Needed: a cap for the filler of a 20 litre crop spray tank, 20,000 a year, opened many times a day with wet gloves.

Measure from the neck's lip. The neck is 90 mm outside and 85.7 mm inside, and stands 22 mm high. Its thread has a pitch of 6 mm, one and a half turns and 95 mm over the crests, and begins 14 mm below the lip. The thread's bearing flank faces down and slopes 8 degrees. A flat rubber ring, 90 x 74.4 x 2 mm, seals on the lip and must stay in the cap when it is off; squeeze it to 1.6 mm. The pumps draw up to 6 L/min, so air must get in through a push-in vent valve that needs a 6.1 mm hole in a wall of at most 2.8 mm. The cap meets herbicides, sun and rain.

The cap needs chemical resistance and a coarse inside thread, so I mould it in PP. Plain PP turns brittle in the sun, so it must be a UV-stabilised grade. A full thread would need an unscrewing core. Instead there are six short lengths, 60 degrees apart and about 26 mm wide. Blades of the cavity reach down through the cap's top and form their bearing flanks, so the tool opens straight. The slots this leaves lie outside the sealing ring and let no liquid out.

The lengths stand in to 91 mm diameter against the neck's 95 mm, an engagement of 2 mm. The skirt is 20 mm deep with a 96 mm bore, which clears the neck's crests.

The ring is stretched over a rim 76 mm across, larger than its own 74.4 mm hole, so it stays in the cap. The rim is 3 mm deep and drops inside the neck. The vent's hole is in the centre. The top is flat and 2.6 mm thick, so the valve's barb opens behind it with 0.2 mm to spare; a middle raised to 3.4 mm would be 0.6 mm too thick, and the barb would stay in the hole and not lock. Eighteen outside ribs stand out nearly 3 mm for wet gloves.

The part in CadQuery (millimetres):

```python
"""Filler cap."""

import math
import cadquery as cq

DRAFT = 1.5
VENT_D = 6.1
FILLER_HEIGHT = 22
FILLER_PITCH, CAP_BORE, CAP_DEPTH, CAP_SEAT = 6, 96, 20, FILLER_HEIGHT + 1.6
FILLER_CREST, CAP_CREST, FILLER_START, FLANK, CAP_LUGS = 95, 91, 8, 8, range(90, 400, 60)  # a buttress thread that engages 2 mm


def tan(degrees):
    return math.tan(math.radians(degrees))


def turned(profile):
    """A profile of (diameter, place along the axis), revolved."""
    points = [(d / 2, z) for d, z in profile]
    return cq.Workplane("XZ").polyline(points).close().revolve(360, (0, 0, 0), (0, 1, 0))


def cap_lug_places():
    """The cap's thread is one turn in six lengths; these are their middles, level with the neck's crest."""
    return [
        cq.Location(cq.Vector(0, 0, FILLER_START + FILLER_PITCH * turn / 360 - CAP_SEAT), cq.Vector(0, 0, 1), 20 + turn)
        for turn in CAP_LUGS
    ]


def at_lug_places(body):
    return cq.Workplane().pushPoints(cap_lug_places()).eachpoint(lambda place: body.val().moved(place))


def cap_cores():
    """They reach down through the cap's top, outside the gasket, and form the thread's bearing flanks."""
    ring = turned([(CAP_CREST + 0.1, -0.9), (CAP_BORE + 0.6, -0.9), (CAP_BORE + 1.1, 20), (CAP_CREST - 0.4, 20)])
    sector = cq.Workplane(origin=(45, 0, -0.9)).rect(30, 26).extrude(20.9, taper=-0.7)
    return at_lug_places(ring.intersect(sector))


def cap_ribs():
    """Grip ribs, leaning in by the draft on every side."""
    lean = CAP_DEPTH * tan(DRAFT)
    foot = cq.Sketch().rect(4, 3.6).vertices().fillet(0.8)
    top = cq.Sketch().rect(4 - 2 * lean, 3.6 - 2 * lean).vertices().fillet(0.4)
    rib = (
        cq.Workplane()
        .placeSketch(foot, top.moved(cq.Location(cq.Vector(0, 0, CAP_DEPTH))))
        .loft(ruled=True)
        .translate((0, 0, -CAP_DEPTH))
    )
    return cq.Workplane().polarArray(CAP_BORE / 2 + 4, 0, 360, 18).eachpoint(lambda place: rib.val().moved(place))


def make_filler_cap():
    """z = 0 is the face that presses the gasket."""
    flank = [(d, (d - FILLER_CREST) / 2 * tan(FLANK) - 0.02) for d in (CAP_BORE + 2, CAP_CREST)]
    lead = math.degrees(math.atan(FILLER_PITCH / (math.pi * (CAP_CREST + FILLER_CREST) / 2)))
    lug = (
        turned([*flank, (CAP_CREST, -1.6), (CAP_BORE + 2, -4)])
        .rotate((0, 0, 0), (1, 0, 0), lead)
        .intersect(cq.Workplane().box(30, 26.2, 8).translate((45, 0, -2)))
    )
    cap = turned([
        (0, 0),
        (CAP_BORE, 0),
        (CAP_BORE + 0.5, -CAP_DEPTH),
        (CAP_BORE + 6.6, -CAP_DEPTH),
        (CAP_BORE + 5.6, 1.4),
        (CAP_BORE + 3.4, 2.6),
        (0, 2.6),
    ])  # the vent's barb opens behind 2.8 at most
    rim = turned([(72, 0), (76.2, 0), (76, -3), (72.6, -3)])  # the gasket is stretched over this rim
    vent = cq.Solid.makeCone(VENT_D / 2, VENT_D / 2 - 5 * tan(1), 5, cq.Vector(0, 0, 4), cq.Vector(0, 0, -1))
    return (
        cap.union(rim)
        .union(cap_ribs())
        .cut(cap_cores())
        .cut(cq.Workplane(obj=vent))
        .union(at_lug_places(lug))
    )


result = make_filler_cap()
```
